At the tip of a survey drone's nose, an airspeed probe sticks out where renters will knock it. This part holds the probe and finishes the open end of the hull.

Datum: the hull's trimmed front end, on the probe's axis.
- Probe: 8 mm diameter, tip 90 mm ahead, tail 24 mm behind. It is set in silicone so that it can be replaced.
- Hull end: round, about 15.5 mm inside and 20.5 mm outside, in thin plastic that widens quickly behind.
- A plywood ring with a 14.2 mm hole stands from 14.5 to 17.5 mm behind the datum and steadies the inner end.
- Fixing: epoxy, to the hull's cut edge and to the ring. The glue at the cut edge is 0.16 mm thick.
- Side knocks of 10 N at the probe tip.
- Outdoors, dry weather.
- Quantity: 120 a year.

Every surface is round about one axis, so this is a turned part, in 6061-T6 aluminium.

A 10 N knock 90 mm ahead makes 0.9 N·m. The thin hull edge cannot hold that alone. The shank is therefore 14 mm in diameter and 18 mm long, enough to pass right through the plywood ring. With supports about 16 mm apart, the ring takes some 56 N.

The flange is 20 mm across and covers nearly all of the hull's cut edge. It is 0.6 mm thick at the rim, then cones down to 11 mm at 2.5 mm ahead, which leads the air from probe to hull.

The 8.1 mm bore runs the full 20.5 mm. It guides the probe closely and leaves a film for the silicone. A 0.5 mm chamfer on the shank helps it find the ring's hole, which is out of sight during fitting.

The part in FreeCAD (millimetres):

```python
"""Nose bush. z points ahead from the flange's back, which the glue holds 0.16 mm ahead of the datum."""

import FreeCAD as App
import Part
from FreeCAD import Vector

PITOT_D = 8


def turned(*profile):
    """A piece revolved about z from points (radius, z)."""
    points = [Vector(r, 0, z) for r, z in profile]
    face = Part.Face(Part.makePolygon(points + points[:1]))
    return face.revolve(Vector(0, 0, 0), Vector(0, 0, 1), 360)


def bush(bore, *outside):
    return turned((bore / 2, outside[0][1]), *outside, (bore / 2, outside[-1][1]))


NOSE_BUSH_BORE = PITOT_D + 0.1
NOSE_BUSH_OUTSIDE = [(6.5, -18), (7, -17.5), (7, 0), (10, 0), (10, 0.6)]
NOSE_BUSH_HEAD = [(5.5, 2.5), NOSE_BUSH_OUTSIDE[-1]]

result = bush(NOSE_BUSH_BORE, *NOSE_BUSH_OUTSIDE, NOSE_BUSH_HEAD[0])
Part.show(result)
```
